We need the layer between a keypad's circuit board and its flexible top film, on a benchtop lab pump. The board is 194 x 50 mm and lies in a pocket of 195 x 51 mm with 1.5 mm corners. Film and board are both glued to this layer.

From the board's centre, the 21 switches stand at:
- y = -18: x = -87, -66, -45, -24, and 14.5 to 89.5 in steps of 15
- y = -2: x = 14.5 to 89.5 in steps of 15
- y = 3: x = -55, -24
- y = 17.5: x = -87, -55, -24

Each switch tip is 1.5 mm above the board and closes after 0.2 mm. Over each one the film has a dome, 11.5 mm across and 0.6 mm high underneath, which may be pressed 0.5 mm. The film seals the top, yet keys must not feel cushioned by air. Make 500 a year.

The thickness follows from the key's stroke. A closed switch is 1.3 mm high, and a dome pressed by 0.5 mm still stands 0.1 mm above this layer. So the layer may measure 1.2 mm at most, glue included. A 1.2 mm sheet would take all of it: with a glue film of 0.05 mm on each face, a key would close only at 0.6 mm, which is 0.1 mm too far. The sheet is therefore 1 mm thick. With glue it measures 1.1 mm and a key closes at 0.4 mm, which leaves 0.1 mm for tolerances.

Flat polyester sheet, laser-cut, gives an even thickness and needs no tool for 500 pieces. The outline matches the board at 194 x 50 mm, with 1 mm corners to clear the pocket's.

Each switch gets a 10 mm hole. That leaves a ring 0.75 mm wide under the rim of the 11.5 mm dome, so the rim is supported while the middle moves. The lowest row still has 2 mm of sheet to the edge.

Air under a pressed dome needs somewhere to go. A channel 1.5 mm wide joins the holes of each row, so the air moves under the neighbouring domes. The channels stop at the last hole and leave the border whole for glue.

The model, in FreeCAD:

```python
"""Keypad spacer."""

import FreeCAD as App
import Part
from FreeCAD import Vector

KEYPAD_L = 200
KEYPAD_W = 56
KEY_SPACER_T = 1  # with the glue on both faces it may reach 1.2
OVERLAY_LAP = 3
KEY_HOLE = 10
KEY_VENT = 1.5
KEY_BOARD = (KEYPAD_L - 2 * OVERLAY_LAP, KEYPAD_W - 2 * OVERLAY_LAP)
KEYS = ([(-87 + 21 * i, -18) for i in range(4)] + [(-87, 17.5)] + [(x, y) for x in (-55, -24) for y in (3, 17.5)]
        + [(14.5 + 15 * i, y) for i in range(6) for y in (-18, -2)])

spacer = Part.makeBox(*KEY_BOARD, KEY_SPACER_T, Vector(-KEY_BOARD[0] / 2, -KEY_BOARD[1] / 2, 0))
spacer = spacer.makeFillet(1, [e for e in spacer.Edges if e.BoundBox.ZLength > KEY_SPACER_T / 2])

cuts = [Part.makeCylinder(KEY_HOLE / 2, KEY_SPACER_T, Vector(x, y, 0)) for x, y in KEYS]
for row in sorted({y for x, y in KEYS}):  # a pressed key's air escapes along its row
    xs = [x for x, y in KEYS if y == row]
    cuts.append(Part.makeBox(max(xs) - min(xs), KEY_VENT, KEY_SPACER_T, Vector(min(xs), row - KEY_VENT / 2, 0)))

result = spacer.cut(cuts).removeSplitter()
Part.show(result)
```
